At each end of a rail cart an obstacle sensor and a warning beacon look out through a window in the end plate. One part holds both. Heights are above the rail top, widths from the window's centre line.

- Sensor: M30 thread 50 long, head 47 across, axis 326 high, 210 g, with a nut 36 across flats.
- Beacon: 22 mm thread 16 long, body 56 x 26, axis 365 high, 70 g, with a nut 27 across flats and 4 thick.
- Both seat on a plane 12 behind the end plate's inner face.
- The deck's underside is at 488. A main beam's side stands 45 to one side.
- It must keep the sensor's aim while the cart runs over rail joints.
- Two per cart, 60 carts a year.

A flat plate 90 wide and 202 high does it, laser-cut from S235. Its top edge is welded to the deck and one side edge to the main beam. Held on two sides at right angles, it can't swing as a plate hung from the deck alone could.

The beacon's thread limits the thickness: 16 less 4 for the nut leaves 12. I use 8, which leaves 4 of thread to spare and is stiff for 280 g.

The holes are 30.6 and 22.6, on axes 39 apart, with 12.4 of steel between them. The nuts' corners reach 20.8 and 15.6, so they pass each other by 2.6. Below the sensor's axis the plate goes on for 40, enough for the nut to seat fully.

The part in build123d (millimetres):

```python
"""Sensor bracket. Y is up, from the wheel flanges' lowest point, 20 below the rail top."""

from build123d import *

FLANGE_H = 20
RAIL = FLANGE_H  # off its track the cart stands on its flanges
DECK_T = 12
TOP = RAIL + 500
UNDER = TOP - DECK_T
WINDOW_Z = TOP - 160
PANEL_HOLE = 22.3
SENSOR_Z = WINDOW_Z - 14
SENSOR_THREAD = 30
BRACKET_T, BRACKET_W = 8, 90
BEACON_Z = WINDOW_Z + 25


def both_sides(half):
    """An outline that is symmetric about x = 0, from its right half."""
    return [*half, *((-x, *rest) for x, *rest in reversed(half))]


def outline(points):
    """A closed outline through (x, y) or (x, y, corner radius)."""
    with BuildSketch() as sketch:
        with BuildLine():
            Polyline(*(p[:2] for p in points), close=True)
        make_face()
        for x, y, r in (p for p in points if len(p) > 2):
            fillet(sketch.vertices().sort_by_distance((x, y, 0))[0], r)
    face = sketch.sketch.face()
    return face if face.normal_at().Z > 0 else -face


def disc(d, z0, z1, at=((0, 0),), mode=Mode.ADD):
    with Locations(*((x, y, (z0 + z1) / 2) for x, y in at)):
        Cylinder(d / 2, abs(z1 - z0), mode=mode)


def holes(d, z0, z1, at=((0, 0),)):
    disc(d, z0, z1, at, Mode.SUBTRACT)


def block(length, width, z0, z1, at=((0, 0),), r=0, mode=Mode.ADD):
    faces = [Pos(x, y, z0) * outline([(*p, r) if r else p for p in both_sides([(length / 2, -width / 2), (length / 2, width / 2)])]) for x, y in at]
    extrude(faces, z1 - z0, dir=(0, 0, 1), mode=mode)


low = SENSOR_Z - 40
with BuildPart() as p:
    block(BRACKET_W, UNDER - low, 0, BRACKET_T, [(0, (UNDER + low) / 2)])
    holes(SENSOR_THREAD + 0.6, 0, BRACKET_T, [(0, SENSOR_Z)])
    holes(PANEL_HOLE + 0.3, 0, BRACKET_T, [(0, BEACON_Z)])

result = p.part
```
